- Gives fingers a hold on a small tubular key that locks a server bezel.
- Datum: the key's middle, x along its axis toward the lock end.
- Key: steel, 23 mm long, 6.5 mm across; between x −7 and 7 it has a shank 5.5 mm across with two flats 4 mm apart.
- Lock: the key enters it by 4 mm.
- Store: the key also clips into the bezel. Spring fingers hold it from x ±7.2 outward, a wall limits the grip to 11 mm from the axis on one side, and the server's face to 5.25 mm square to that.
- A key ring should fit.
- Hand torque over a quarter turn, indoors.
- One for each bezel: 100,000 a year.

The grip is ABS moulded over the key. The flats on the shank carry the torque, so there is no glue and no screw.

It fills x −7 to 7 and no more. That leaves 4.5 mm of bare key at the front for the 4 mm the lock takes, and bare steel at both ends for the clip's fingers.

The body is 10 mm across, inside the 5.25 mm limit toward the server. A round body that small is hard to turn, so two flat wings, 2 mm thick, reach 9.3 mm from the axis on the side where there is room. A third tab beside them has a 1.8 mm eye for a thin ring.

The model, in CadQuery:

```python
"""Key grip."""

import cadquery as cq

PLAY = 0.1
KEY_D, KEY_GRIP_D, KEY_GRIP_L = 6.5, 10, 14
KEY_EYE, KEY_WINGS, WING_TIP = (-4.4, 4.4), [(1, 4), (5.3, 2.2)], 9.3  # x and width of each


def double_d(d, flats, length):
    section = cq.Workplane("YZ").circle(d / 2).extrude(length / 2, both=True)
    return section.intersect(cq.Workplane("XY").box(length, d, flats))


r, half, (eye_x, eye_d) = KEY_GRIP_D / 2, KEY_GRIP_L / 2, KEY_EYE
grip = (
    cq.Workplane("XY")
    .polyline([
        (half, 0), (half, KEY_D / 2), (half - 0.4, r),
        (-half + 0.4, r), (-half, KEY_D / 2), (-half, 0),
    ])
    .close()
    .revolve(360, (0, 0, 0), (1, 0, 0))
)

# an eye for a ring, and two wings for the fingers
for (x, width), corner in [(KEY_EYE, eye_d / 2 - PLAY), *[(wing, 0.6) for wing in KEY_WINGS]]:
    wing = (
        cq.Workplane("XY")
        .box(width, WING_TIP, 2)
        .edges("|Z")
        .fillet(corner)
        .translate((x, -WING_TIP / 2, 0))
    )
    grip = grip.union(wing)
eye = cq.Workplane("XY").center(eye_x, eye_d / 2 - WING_TIP).circle(0.9).extrude(2, both=True)
grip = grip.cut(eye)

grip = grip.cut(double_d(KEY_D - 1, KEY_D - 2.5, KEY_GRIP_L))

result = grip
```
